- Two pins on a deck locate a lift-out tube tray, which an operator sets down by hand without seeing them.
- The tray's base is 6 mm acrylic and rests on the deck. One pin enters a round hole of 8.3 mm, the other a slot of the same width.
- The deck is 2.28 mm painted aluminium with a 4.5 mm hole for each pin, reachable from below. A 1 mm sealing washer goes under the deck.
- Load: knocks from the side by a tray of tubes that weighs some 2 kg.
- Dilute acids and buffers are spilled here and wiped up.
- 400 are needed a year.

The pin has to catch a tray that comes down a little off, then hold it closely. A straight foot of 8 mm leaves 0.3 mm of play in the hole. Above it a 6 mm cone narrows to a 3 mm tip, so the tray may be about 2.6 mm out and still find its way.

The straight part is 5 mm high, nearly the plate's full thickness, so a sideways knock meets a cylinder and can't ride up the cone. The whole pin is 11 mm high.

Stainless 303 stands the spills and turns easily from bar. An M4 thread from below, 6 mm deep, lets a screw clamp the pin to the deck. Nothing stands out at the top, and the sealing washer closes the hole.

The model, in CadQuery:

```python
"""Tray pin."""

import cadquery as cq

pitch = {3: 0.5, 4: 0.7, 5: 0.8}
pin_d, pin_h = 8, 11
pin_tip = 3
pin_taper = 6
pin_thread = 6


def blind_tapped(body, d, depth):
    """A thread, and the tap drill's hole three pitches deeper, in the underside of the body."""
    return (
        body.faces("<Z").workplane(origin=(0, 0, 0))
        .hole(d, depth)
        .faces("<Z").workplane(origin=(0, 0, 0))
        .hole(d - pitch[d], depth + 3 * pitch[d])
    )


pin = (
    cq.Workplane("XZ")
    .polyline([
        (0, 0),
        (pin_d / 2, 0),
        (pin_d / 2, pin_h - pin_taper),
        (pin_tip / 2, pin_h),
        (0, pin_h),
    ])
    .close()
    .revolve(360, (0, 0, 0), (0, 1, 0))
)
pin = blind_tapped(pin, 4, pin_thread)

result = pin
```
